This piece hangs a mower's blade bar under its engine and passes on up to 29 N m at 2,250 rpm, among wet grass and stones. Measured down from the belt pulley's lower face, against which it is drawn, 49 mm of 25.4 mm crankshaft are free, with a round-ended 6.35 mm square key along the first 44 mm, and the upper face of the 10 mm thick bar lies at 120 mm; the bar has a 44.1 mm hole, and a 57 mm washer beneath it takes an 11.1 mm screw up into the crankshaft's end. It passes through a 64 mm opening in the deck; 200 a year are needed.

It is a thick sleeve, turned from S235 bar so that it can be welded to the blade bar. The outside is 56 mm, which leaves 4 mm all round in the deck's opening.

Only the top 50 mm is bored to fit the crankshaft and broached for the key, since the shaft reaches no further. The key's side sees about 18 MPa. Below, the bore opens to 34 mm, which shortens the fine bore and the broaching and gives the screw ample room.

At the foot a shoulder squares the bar and a 44 mm spigot centres it. The spigot is 9 mm long in a 10 mm bar. As it ends 1 mm short, the washer presses on the bar and not on the hub.

CAD program (build123d, mm):

```python
"""Blade hub. z = 0 on the shoulder that squares the bar; the spigot below it centres the bar."""

from build123d import *

CRANK_D = 25.4
CRANK_KEY = 6.35
BLADE_HUB_D, BLADE_HUB_L, BLADE_HUB_BORE, BLADE_HUB_GRIP, BLADE_HUB_SPIGOT = 56, 120, 34, 50, 44
BAR_T = 10


def outline(*corners):
    """A face through corners (x, y), or (x, y, radius) where one is rounded."""
    with BuildSketch() as face:
        Polygon(*[c[:2] for c in corners], align=None)
        for corner in corners:
            if len(corner) > 2:
                fillet(face.vertices().sort_by_distance(corner[:2])[0], corner[2])
    return face.sketch


def spin(*profile, mode=Mode.ADD):
    """Revolves corners (radius, z) about z."""
    revolve(Plane.XZ * outline(*profile), Axis.Z, mode=mode)


def block(x, y, z, r=0, along=Axis.Z, mode=Mode.ADD):
    """A block between two values on each axis, with its edges along one axis rounded."""
    solid = Solid.make_box(x[1] - x[0], y[1] - y[0], z[1] - z[0], Plane((x[0], y[0], z[0])))
    add(solid.fillet(r, solid.edges().filter_by(along)) if r else solid, mode=mode)


def both(v):
    return (-v, v)


def keyway(w, top, z):
    block((0, top), both(w / 2), z, mode=Mode.SUBTRACT)


def keyway_top(bore, key):
    return round(bore / 2 + key / 2 + 0.2, 1)


HUB_FOOT = 1 - BAR_T  # short of the bar's face, so that the washer clamps the bar
HUB_SPIGOT = [(BLADE_HUB_SPIGOT / 2 - 1, HUB_FOOT), (BLADE_HUB_SPIGOT / 2, HUB_FOOT + 1), (BLADE_HUB_SPIGOT / 2, 0), (BLADE_HUB_D / 2, 0)]

relief = BLADE_HUB_L - BLADE_HUB_GRIP
with BuildPart() as p:
    spin((BLADE_HUB_BORE / 2, HUB_FOOT), *HUB_SPIGOT, (BLADE_HUB_D / 2, BLADE_HUB_L - 1), (BLADE_HUB_D / 2 - 1, BLADE_HUB_L),
         (CRANK_D / 2 + 0.5, BLADE_HUB_L), (CRANK_D / 2, BLADE_HUB_L - 0.5), (CRANK_D / 2, relief), (BLADE_HUB_BORE / 2, relief))
    keyway(CRANK_KEY, keyway_top(CRANK_D, CRANK_KEY), (relief, BLADE_HUB_L))

result = p.part
```
